- Two of these, 14.3 mm apart, form the joint between a lamp's arm and the upright spigot on which it swivels.
- Datum: the joint's centre; x to the rear, away from the lamp's head, y up.
- Arm bars turn on 4 mm rivets at (-20, 4) and (-2.5, 20.4).
- The spigot's block is held by 4 mm rivets at (21.5, -21) and (21.5, -5). A small inner plate has its own at (15, 16).
- An M5 bolt with a 5.1 mm square neck passes the centre and pinches the pair with 530 N. It must not turn.
- A cover lies outside, with a 3 mm locating peg at (-14, 14).
- The joint swivels over the pole's top face, which is at y = -28.5.
- The arm brings 19 N m to the spigot.
- 40,000 a year; dry rooms.

The spigot's rivets are the hard-worked place. They stand 16 mm apart and two plates share the moment, so each hole takes 19 N m / 16 mm / 2 = about 600 N. On a 4 mm rivet in 1.5 mm sheet that is 100 MPa, easy for spring steel strip. The strip also stays flat when the bolt pinches it.

The outline is a disc of 28 mm radius, which clears the pole's top by 0.5 mm. A plain disc would miss the lower spigot rivet, 30 mm from the centre, so one quarter is squared out, with a 4 mm corner.

Rivet holes are 4.1 mm and the peg's is 3.2 mm. At least 4 mm of metal remains between any of them and the edge, over twice the thickness, so the blank stamps cleanly. The centre hole is a 5.4 mm square that keeps the bolt from turning. Zinc protects it.

CAD program (CadQuery, mm):

```python
"""Shoulder plate."""

from math import cos, radians, sin
import cadquery as cq

LEG_Z = 46
HUB_FLOOR = 4
POLE_L = 602
FLANGE_T = 5
POLE_Z = LEG_Z + HUB_FLOOR
SPIGOT_HOLES = (7.5, 23.5)
SPIGOT_Z = POLE_Z + POLE_L + FLANGE_T
PIN_HOLE = 4.1
SPREAD = 24  # between the two pivots of a section's end
LOWER_SPREAD = 43
PLATE_T = 1.5
JOINT_R = 28
CORNER_R = 4
PEG_AT, PEG_D = (-14, 14), 3  # keys a shoulder cover to its plate
SQUARE = 5.4


def polar(r, angle):
    return r * cos(radians(angle)), r * sin(radians(angle))


def in_arm(r, angle):
    x, z = polar(r, angle)
    return cq.Vector(x, 0, z)


SHOULDER_PINS = [cq.Vector(-20, 0, 4) + in_arm(r, LOWER_SPREAD) for r in (0, SPREAD)]
ANCHOR_PIN = cq.Vector(15, 0, 16)
SHOULDER = cq.Vector(-21.5, 0, SPIGOT_Z + JOINT_R + 0.5)
SPIGOT_PINS = [cq.Vector(0, 0, SPIGOT_Z + z) - SHOULDER for z in SPIGOT_HOLES]


def shoulder_outline():
    """A disc with one square corner, over the spigot."""
    r = JOINT_R
    return (
        cq.Workplane("XY")
        .moveTo(r, 0)
        .threePointArc(polar(r, 135), (0, -r))
        .lineTo(r - CORNER_R, -r)
        .radiusArc((r, -r + CORNER_R), -CORNER_R)
        .close()
    )


pins = [*SHOULDER_PINS, *SPIGOT_PINS, ANCHOR_PIN]
bolts = [(0, 0)]
pegs = [PEG_AT]

square_holes = (
    cq.Workplane("XY")
    .pushPoints(bolts)
    .rect(SQUARE, SQUARE)
    .extrude(PLATE_T)
    .edges("|Z")
    .fillet(0.4)
)

sheet = (
    shoulder_outline()
    .extrude(PLATE_T)
    .faces(">Z")
    .workplane(origin=(0, 0, 0))
    .pushPoints([(p.x, p.z) for p in pins])
    .hole(PIN_HOLE)
    .pushPoints(pegs)
    .hole(PEG_D + 0.2)
    .cut(square_holes)
)

result = sheet
```
